A wheeled indoor robot has hub motors whose fixed axles lie in slots across two suspension arms; this part holds an axle down in its slot. The axle is 16 mm round with two level flats 14 mm apart, and is held over 32 mm, the arm's full width. The arm's top face lies 1 mm below the upper flat and has four M6 threads, 9 mm to each side of the arm's middle and 17 mm before and behind the axle. The motor turns against the axle with up to 8 N m, and the tyre, 48 mm outboard of the arm's middle, may carry 200 N. A spring moves from 29 mm behind the axle on, and 25 mm is free above the flat, screw heads included. 240 are needed a year.

The part must press on the flat and on nothing else, so it is a plain bar that bridges the 1 mm gap to the arm.

- **Size:** 32 × 50 × 10 mm. It covers the whole clamped length and ends 4 mm before the spring.
- **Grip:** 2 kN in each screw gives 8 kN. Each of the two flats is 7.7 mm wide, so both stay fully seated up to 8,000 × 2 × 0.0077 / 6 = 20.5 N m, against 8. The tyre's 200 × 0.048 = 9.6 N m acts along the 32 mm length, where the lever is longer still.
- **Thickness:** the screws bend the bar with 4 kN × 15 mm = 60 N m. Over 32 × 10² / 6 = 533 mm³ that is 113 MPa, well inside 6061-T6. Full M6 preload would overload it, so the tightening torque is set.
- **Making:** milled from flat bar with four 6.6 mm holes and 4 mm corners, then anodised.

The model, in CadQuery:

```python
"""Axle clamp."""

import cadquery as cq

CLEAR = {2.5: 2.9, 3: 3.4, 4: 4.5, 5: 5.5, 6: 6.6}
CARRIER_W = 32
SADDLE_L, CLAMP_T, CLAMP_HOLES = 52, 10, (18, 34)


def make_axle_clamp():
    return (
        cq.Workplane("XY")
        .box(CARRIER_W, SADDLE_L - 2, CLAMP_T, centered=(True, True, False))
        .edges("|Z")
        .fillet(4)
        .faces(">Z")
        .workplane(origin=(0, 0, CLAMP_T))
        .rarray(*CLAMP_HOLES, 2, 2)
        .hole(CLEAR[6])
    )


result = make_axle_clamp()
```
